Design the member that joins one rubber track's wheels and drive to a mower's frame. Datum: the drive sprocket's axis, 157 mm above the ground; "ahead" is forward.

- Drive: a reducer with a 100 mm pilot and four M10 bolts on a 150 mm circle, at the datum. It gives 350 N m at peak.
- Four road wheels, each held by an M12 bolt: 270, 520, 770 and 1,020 ahead, 57 below.
- Front idler, M12 bolt: 1,143 ahead and 68 above, movable by 25 mm each way. Its rim has a 70 mm radius, and nothing may stick out ahead of the rim.
- Frame rail: M12 bolts 35 behind and 5, 822 and 865 ahead, all 193 above. The rail's underside is 163 above.
- Between rail and track there are 16 mm.
- On a steep bank, 2.1 kN of side load can act at the ground.
- Stones, mud, rain. 100 a year.

All these axes are parallel, so a single flat plate square to them can hold them, and one laser program sets every distance between them. No machining is needed afterwards.

Side load governs the thickness. At the rail's underside, 2.1 kN x 320 mm = 672 N m bends two necks that are 282 mm wide together. In 10 mm plate that is 143 MPa, well inside S355, and 6 mm stay free to the track.

The lower edge runs 60 mm above the ground. Between the necks the plate drops away from the rail, which saves weight where little load passes.

The idler gets a slot 13.5 mm wide with 50 mm of travel. The nose round it is 60 mm high and ends 2 mm behind the wheel's rim when the idler is fully back. The reducer's hole is 100.5 mm, so the pilot enters a laser-cut edge freely. Outer edges are broken by 0.3 mm for the paint.

The model, in build123d:

```python
"""Side plate. x runs backward and y upward from the ground; the brief's datum, the sprocket's axis, lies at x = 520, y = 156.7."""

from functools import cache
from math import acos, cos, pi, radians, sin, tan
from build123d import *

CLEAR = {3: 3.4, 4: 4.5, 5: 5.5, 6: 6.6, 8: 9, 10: 11, 12: 13.5}  # clearance holes, ISO 273
EDGE = 0.3  # brushed onto the cut edges of sheet pieces that are too long for the tumbler; with edge=0 a piece is as the laser leaves it
FRAME_TUBE = (40, 60, 3, 5)
FRAME_TOP = 380
FRONT_Y = -475
CORNER = 100
FRAME_Z = FRAME_TOP - FRAME_TUBE[1] / 2
FRAME_LOW = FRAME_TOP - FRAME_TUBE[1]
LEG_BOLT_Y = (-345, -302, 515, 555)
TRACK_PITCH = 60
CARCASS = 14
TREAD = 16
WHEEL_R = 70
WHEEL_Z = WHEEL_R + CARCASS + TREAD
WHEEL_Y = [-500 + 250 * k for k in range(4)]
IDLER = (-623, 225)
TEETH = 14
SPROCKET_Y = 520
SPROCKET_R = TEETH * TRACK_PITCH / (2 * pi) - CARCASS / 2
SPROCKET_Z = SPROCKET_R + CARCASS + TREAD
SIDE_T = 10  # side plate
BEAM_LOW = 60
BEAM_TOP = 170
BEAM_PAST = 40
TENSION, NOSE, NOSE_TIP = 25, 30, 18  # the plates' tips stay behind the idler's rim when it is set back
REDUCER_PILOT = 100
REDUCER_PCD = 150


def ring(pcd, count, start=0):
    return [(pcd / 2 * cos(radians(start + 360 * k / count)), pcd / 2 * sin(radians(start + 360 * k / count))) for k in range(count)]


def outline(corners):
    """A face from corners (x, y) or (x, y, radius)."""
    runs = []
    for before, corner, after in zip([corners[-1], *corners], corners, [*corners[1:], corners[0]]):
        p, r = Vector(*corner[:2]), corner[2] if len(corner) > 2 else 0
        a, b = (Vector(*before[:2]) - p).normalized(), (Vector(*after[:2]) - p).normalized()
        half = acos(max(-1, min(1, a.dot(b)))) / 2
        runs.append((p + a * r / tan(half), p + (a + b).normalized() * (r / sin(half) - r), p + b * r / tan(half)) if r else (p, None, p))
    edges = []
    for (start, middle, end), following in zip(runs, runs[1:] + runs[:1]):
        if middle is not None:
            edges.append(Edge.make_three_point_arc(start, middle, end))
        if (following[0] - end).length > 1e-6:
            edges.append(Edge.make_line(end, following[0]))
    face = Face(Wire(edges))
    return face if face.normal_at().Z > 0 else -face


def rims(sheet, t):
    """The edges along the outline and the openings, other than round holes, of a sheet piece of thickness t, on both of its faces."""
    sides = {}
    for face in sheet.faces():
        for edge in face.edges():
            sides.setdefault(edge, []).append(face)
    square = lambda edge, a, b: abs(a.normal_at(edge @ 0.5).dot(b.normal_at(edge @ 0.5))) < 0.01
    broad = lambda face: 2 * face.area > t * face.outer_wire().length
    return ShapeList(e for e, faces in sides.items() if not e.is_closed and square(e, faces[0], faces[-1]) and (e.length > t + 0.01 or any(map(broad, faces))))


RAIL_START = FRONT_Y + CORNER
NOSE_Y = IDLER[0] - TENSION - NOSE_TIP


def idler_slot():
    with BuildSketch() as slot:
        with Locations(IDLER):
            SlotCenterToCenter(2 * TENSION, CLEAR[12])
    return slot.sketch


@cache
def make_side_plate(edge=EDGE):
    low, high, top = IDLER[1] - NOSE, IDLER[1] + NOSE, FRAME_TOP - 2
    front, rear = WHEEL_Y[0] - BEAM_PAST, SPROCKET_Y + 100
    with BuildPart() as plate:
        with BuildSketch():
            add(outline([(NOSE_Y, low, 25), (front, BEAM_TOP, 30), (front, BEAM_LOW, 30), (rear, BEAM_LOW, 60), (rear, 240, 60), (LEG_BOLT_Y[3] + 35, top, 10),
                         (LEG_BOLT_Y[2] - 35, top, 10), (400, BEAM_TOP, 50), (-240, BEAM_TOP, 40), (LEG_BOLT_Y[1] + 24, FRAME_LOW, 40), (LEG_BOLT_Y[1] + 24, top, 10),
                         (RAIL_START, top, 10), (-460, high, 40), (NOSE_Y, high, 25)]))
            add(idler_slot(), mode=Mode.SUBTRACT)
            with Locations(*[(y, WHEEL_Z) for y in WHEEL_Y], *[(y, FRAME_Z) for y in LEG_BOLT_Y]):
                Circle(CLEAR[12] / 2, mode=Mode.SUBTRACT)
            with Locations((SPROCKET_Y, SPROCKET_Z)):
                Circle(REDUCER_PILOT / 2 + 0.25, mode=Mode.SUBTRACT)
                with Locations(*ring(REDUCER_PCD, 4, 45)):
                    Circle(CLEAR[10] / 2, mode=Mode.SUBTRACT)
        extrude(amount=SIDE_T / 2, both=True)
        if edge:
            chamfer(rims(plate, SIDE_T), edge)
    return plate.part


result = make_side_plate()
```
